- Takes the ends of six M12 screws that clamp the fixed arm of a spot welding gun between two aluminium plates.
- Screw pattern from its centre: x = −25, 0 and 25; y = ±29.
- Friction alone holds the arm against 1.95 kNm, so each screw is tightened to 50 kN.
- It lies on the outer face of one aluminium plate. A shroud leaves 20 mm above that face and no room for a spanner beside the screws.
- The screws reach 13.5 mm beyond the face.
- One per gun, 400 a year.

Six loose nuts would each need holding where no spanner fits. One plate with six threads can't turn, and it spreads 300 kN over the soft aluminium.

I saw it from bright C45 flat bar, so its faces need no milling, then drill and tap it in a jig and zinc-plate it. It is 74 × 80 mm, which leaves 11 to 12 mm from each screw's centre to the edge.

At 12 mm thick it engages one screw diameter of thread, and the screw ends show by 1.5 mm, so full engagement can be seen. With seven eighths of the thread cylinder as metal, the shear is 50,000 / (0.875 × π × 12 × 12) = 126 MPa, which C45 bears unhardened.

The model, in CadQuery:

```python
"""Nut plate."""

import cadquery as cq

HEEL_BOLTS = [(u, v) for u in (-25, 0, 25) for v in (-29, 29)]
NUT_PLATE = (74, 80, 12)

plate = (
    cq.Workplane("XY")
    .box(*NUT_PLATE, centered=(True, True, False))
    .faces(">Z")
    .workplane()
    .pushPoints(HEEL_BOLTS)
    .hole(12)
)

result = plate
```
